Some basin faucets are sold without a drain, and the hole meant for its lift rod must then look finished. Design what closes it.

- The hole is upright, 5.5 mm across and 6.5 mm long, between two flat faces, each the floor of an 8 mm spot face.
- Its upper edge is countersunk to 6.3 mm.
- Below is a dry, open pocket. No water pressure reaches the part, only splashes.
- It is pushed in by hand from above, without tools or glue, and must not rattle or lift out when wiped.
- It sits among bright chrome.
- 60,000 a year.

Nothing loads this part but a cloth, so a moulding that snaps in is enough. I use ABS because it can be chrome plated to match.

The domed head is 7.6 mm across, which fits the 8 mm spot face and covers the countersink. Two prongs, 2.2 mm wide and about 1 mm thick, reach through the hole. They spread to 0.04 mm a side over the hole's size, so they rub and don't rattle. Barbs standing 0.35 mm proud catch under the lower face, with 0.2 mm of play.

The prongs are long so that they bend gently: a flat one would strain by 1.5 × 1 × 0.35 / 6.85² = 1.1%, and these curved ones by a little more. That holds for bare ABS only. Nickel and chrome would make the prongs several times stiffer and crack as they bend, so the prongs must be masked before plating, and only the head is chromed. The mould parts under the head, and only the barbs need slides.

CAD program (FreeCAD, mm):

```python
"""Lift rod plug."""

import math

import FreeCAD as App
import Part
from FreeCAD import Vector

ROD_HOLE = 5.5
GUIDE_L = 6.5
PLUG_D, PLUG_SIDE, PLUG_H = 7.6, 2.2, 3
PLUG_L, PLUG_SHANK, PRONG_W, PRONG_T = 8.5, 5.4, 2.2, 1  # the prongs are strained by 1.4% on the way in
PRONG_SPREAD, PRONG_BARB, PRONG_PLAY = 0.04, 0.35, 0.2  # the prongs rub on the hole's wall, and their barbs catch under its end


def rectangle(length, width, z):
    x, y = length / 2, width / 2
    return Part.makePolygon([Vector(-x, -y, z), Vector(x, -y, z), Vector(x, y, z), Vector(-x, y, z), Vector(-x, -y, z)])


shank, hole, ledge = PLUG_SHANK / 2, ROD_HOLE / 2, -GUIDE_L - PRONG_PLAY
narrowing = 2 * PLUG_L * math.tan(math.radians(1))
blade = Part.makeLoft([rectangle(PLUG_D, PRONG_W, 0), rectangle(PLUG_D - narrowing, PRONG_W - narrowing, -PLUG_L)], True)
profile = [(shank - PRONG_T, 0), (shank, 0), (hole + PRONG_SPREAD, ledge), (hole + PRONG_BARB, ledge), (hole + PRONG_BARB, ledge - 0.3),
           (shank - 0.1, -PLUG_L), (shank - PRONG_T + 0.15, -PLUG_L)]
# drawn in the YZ plane, so that the seam of the revolution falls between the prongs
outline = Part.makePolygon([Vector(0, r, z) for r, z in profile + profile[:1]])
prongs = Part.Face(outline).revolve(Vector(0, 0, 0), Vector(0, 0, 1), 360).common(blade)

# the domed head, its arc level at the top
rim, rise = PLUG_D / 2 - 0.05, PLUG_H - PLUG_SIDE
dome_r = (rim**2 + rise**2) / (2 * rise)
half = math.asin(rim / dome_r) / 2
top, centre = Vector(0, 0, PLUG_H), Vector(0, 0, 0)
corner, shoulder = Vector(PLUG_D / 2, 0, 0), Vector(rim, 0, PLUG_SIDE)
dome = Part.Arc(shoulder, Vector(dome_r * math.sin(half), 0, PLUG_H - dome_r * (1 - math.cos(half))), top)
outline = Part.Wire([
    Part.LineSegment(centre, corner).toShape(),
    Part.LineSegment(corner, shoulder).toShape(),
    dome.toShape(),
    Part.LineSegment(top, centre).toShape(),
])
head = Part.Face(outline).revolve(Vector(0, 0, 0), Vector(0, 0, 1), 360)

plug = prongs.fuse(head)
plug = plug.makeFillet(0.4, [edge for edge in plug.Edges if all(abs(v.Z - PLUG_SIDE) < 0.1 for v in edge.Vertexes)])

# the roots of the prongs
roots = [edge for edge in plug.Edges if all(abs(v.Z) < 0.001 and math.hypot(v.X, v.Y) < hole for v in edge.Vertexes)]
plug = plug.makeFillet(0.3, roots)

result = plug
Part.show(result)
```
